Each belt idler in the sharpener shares its M3 axle stud with a distance piece, which is what I need from you: eight a machine, 160 a year.

Take z = 0 at the plastic plate that it stands on; the stud's hole there is 4 mm wide at the mouth. Its other end bears on the idler's bearing at z = 11.5. The bearing's inner ring is 5.4 mm across and flush with the turning wheel round it, which must stay free.

A second axle stands 10.2 mm away. Its idler has 13 mm flanges and fills z = 1.5 to 10, right beside your piece.

A lock nut clamps the whole stack lengthwise, and the belt pulls on the idler with up to 50 N a run. The stack must not settle with time.

The clamped stack must keep its length, so the piece is metal: aluminium 6061, turned, drilled and parted from bar; the flange's seat is then faced in a collet.

The neighbouring idler sets the barrel. Its flange reaches to 10.2 − 6.5 = 3.7 mm from this axis, so a 6 mm barrel clears it by 0.7 mm. The bore is 3.2 mm for the M3 stud.

A 6 mm end would press on the plastic with only about 16 mm² round the 4 mm hole. A 12 mm flange raises that to about 100 mm². It is 0.8 mm thick, and so passes 0.7 mm under the neighbour's idler.

At the other end a 0.5 mm chamfer brings the face down to 5 mm. It then bears on the 5.4 mm inner ring alone, and the wheel turns freely. Overall length is 11.5 mm.

The model, in build123d:

```python
"""Spool."""

from build123d import *

UP = (0, 0, 1)
STANDING = (Align.CENTER, Align.CENTER, Align.MIN)


def length(span):
    return span[1] - span[0]


def facing(point, way):
    """A place whose z axis points along way."""
    return Location(Plane(origin=point, z_dir=way))


def turned(profile, place=Location(), mode=Mode.ADD):
    """A half section of (radius, height) points, revolved about the z axis of place."""
    with BuildPart(mode=Mode.PRIVATE) as body:
        with BuildSketch(Plane.XZ):
            Polygon(*profile, align=None)
        revolve(axis=Axis.Z)
    with Locations(place):
        add(body.part, mode=mode)


def boss(point, way, d, height, edge=0):
    """A round boss that stands on point."""
    top = [(d / 2, height - edge), (d / 2 - edge, height)] if edge else [(d / 2, height)]
    turned([(0, 0), (d / 2, 0), *top, (0, height)], facing(point, way))


CORNER_TOP = 45
AXLE_SEAT = 71
ROOF = 4.5
IDLER = (13, 8.5, 0.8)  # flange, width, flange's thickness
SPACER = (3.2, 5, 1.5)  # between each idler and the print, so that it clears its neighbour's spool by 0.7
STACK_Z = (CORNER_TOP, AXLE_SEAT - ROOF)
SPOOL = (3.2, 6, length(STACK_Z) - SPACER[2] - IDLER[1])  # bore, diameter, length
SPOOL_FLANGE = (12, 0.8)
SPOOL_NOSE = (SPOOL[1] - SPACER[1]) / 2  # chamfer, so that it bears on the inner ring only

hole, d, long = SPOOL
with BuildPart() as spool:
    boss((0, 0, 0), UP, d, long, SPOOL_NOSE)
    Cylinder(SPOOL_FLANGE[0] / 2, SPOOL_FLANGE[1], align=STANDING)
    Hole(hole / 2)

result = spool.part
```
